An air cylinder that works a nozzle's valve stands above the nozzle on four tubular posts, 10 mm across, and this part joins the two. All positions are from the cylinder's axis: the posts stand on a 64 x 36 mm rectangle, with an M5 screw running down through each; the cylinder has a 47 mm square body, a centring collar 30 mm across, and M6 threads on a 32.5 mm square that are reached from below. It pushes with 483 N and pulls with 415 N, thousands of times a year, in a place that gets splashed. Yearly need: forty.

The job is to pass 483 N from four screws near the axis to four posts further out. A flat plate does it: stainless 304, 76 x 54 x 6 mm, laser-cut, with 5 mm corners.

A 30.4 mm bore centres the cylinder by its collar, so the M6 holes can be an easy 6.6 mm. The posts' screws get 5.5 mm holes. Their heads lie on top, beside the body, with 4.25 mm between head and cylinder, and can be tightened with the cylinder already mounted. The outline leaves 6 mm from those holes' centres to the ends, which covers the posts.

The weakest section runs across the bore, where 23.6 mm of width remain. Half the push at 15.75 mm from post to screw gives 3.8 N·m on 142 mm³, or 27 MPa. That is low enough for endless strokes, and the plate stays flat under the cylinder.

The model, in build123d:

```python
"""Cylinder plate."""

from build123d import *

SIDES = (-1, 1)
CLEAR = {4: 4.5, 5: 5.5, 6: 6.6, 8: 9}  # clearance holes
CYL_HOLES = 32.5
CYL_COLLAR = 30
POST_GRID = (64, 36)
CYL_PLATE = (76, 54, 6)


def grid(a, b):
    """The corners of a rectangle about the origin; two points if a side is 0."""
    return sorted({(s * a / 2, k * b / 2) for s in SIDES for k in SIDES})


def plate(length, width, t, radius, *holes):
    """A flat plate on z = 0 with round corners; holes are (d, places)."""
    with BuildPart() as part:
        with BuildSketch():
            RectangleRounded(length, width, radius) if radius else Rectangle(length, width)
            for d, places in holes:
                with Locations(*places):
                    Circle(d / 2, mode=Mode.SUBTRACT)
        extrude(amount=t)
    return part.part


result = plate(*CYL_PLATE, 5, (CYL_COLLAR + 0.4, [(0, 0)]), (CLEAR[6], grid(CYL_HOLES, CYL_HOLES)), (CLEAR[5], grid(*POST_GRID)))
```
